Two of these, side by side, connect the knee of a breaker's toggle to the bar that carries the moving contacts. That makes 200,000 a year.

Both joints are 3 mm steel pins with parallel axes, 13.3 mm apart. Along the pins there is 1.5 mm of room for each link, between a shoulder on the knee pin and the groove that seats a spring hook. That spring is 7.5 mm across and overlaps the link sideways. Its coils start 3.6 mm from the pin's axis, and it leans to within about 80° of the link. With the contacts closed, each link is pushed endwise with at most about 100 N. It swings freely on both pins, snaps over in milliseconds and should be light. The pins are greased and the life is 10,000 operations. It works inside a closed case.

A link with two parallel pins and an endwise load needs no more than a flat strip. I blank it from 1.2 mm DC01 and zinc plate it, which leaves 0.3 mm of side play in the 1.5 mm space.

The holes are 3.1 mm, 13.3 mm apart, so the pins turn freely. Each end is 6.2 mm wide, leaving 1.55 mm beside the hole, more than the sheet's thickness, so it blanks cleanly. Between the ends the link narrows to 4.4 mm, which clears the spring's coils. This also saves moving mass, and the strength it costs isn't needed. With the contacts closed, each pin pushes on the side of its hole nearest the waist, so the waist's 5.3 mm² carries the whole load, not the strips beside the holes. At 100 N the waist sees 19 MPa and the pins bear on the holes with 28 MPa, both low for DC01. When the toggle folds, the link pulls the bar open instead, and the 3.7 mm² beside a hole carries the load. A pull of 100 N would put 27 MPa there, which is low too.

The outline is the same from either end and either face, so it can't be fitted the wrong way round.

The part in build123d (millimetres):

```python
"""Lower link."""

from build123d import *

BOTH = (-1, 1)
LOWER_LINK = 13.3
LINK_T = 1.2
LOWER_W = 6.2
TAIL_D = 3
PLAY = 0.1
_boss = [(LOWER_W / 2, -LOWER_W / 2, 3), (LOWER_W / 2, 1.1, 2.5), (2.2, 2.6, 2)]  # the waist clears the springs' coils
LOWER_OUTLINE = [(s * x, z, r) for s in BOTH for x, z, r in [*_boss, *[(x, LOWER_LINK - z, r) for x, z, r in _boss[::-1]]][::s]]
LOWER_HOLES = [(0, z, TAIL_D + PLAY) for z in (0, LOWER_LINK)]
CUT = Mode.SUBTRACT


def sketch(corners, holes=()):
    area = sum(a[0] * b[1] - a[1] * b[0] for a, b in zip(corners, [*corners[1:], corners[0]]))
    with BuildSketch() as s:
        Polygon(*[c[:2] for c in corners[::1 if area > 0 else -1]], align=None)
        for x, y, *r in corners:
            if any(r):
                fillet(s.vertices().sort_by_distance((x, y, 0))[0], r[0])
        for x, y, d in holes:
            with Locations((x, y)):
                Circle(d / 2, mode=CUT)
    return s.sketch


def across(corners, width, holes=(), y=0, mode=Mode.ADD):
    """A side view (x, z), extruded both ways from y."""
    return extrude(Plane.XZ.offset(-y) * sketch(corners, holes), width / 2, both=True, mode=mode)


corners = LOWER_OUTLINE
t = LINK_T
holes = LOWER_HOLES

with BuildPart() as p:
    across(corners, t, holes)

result = p.part
```
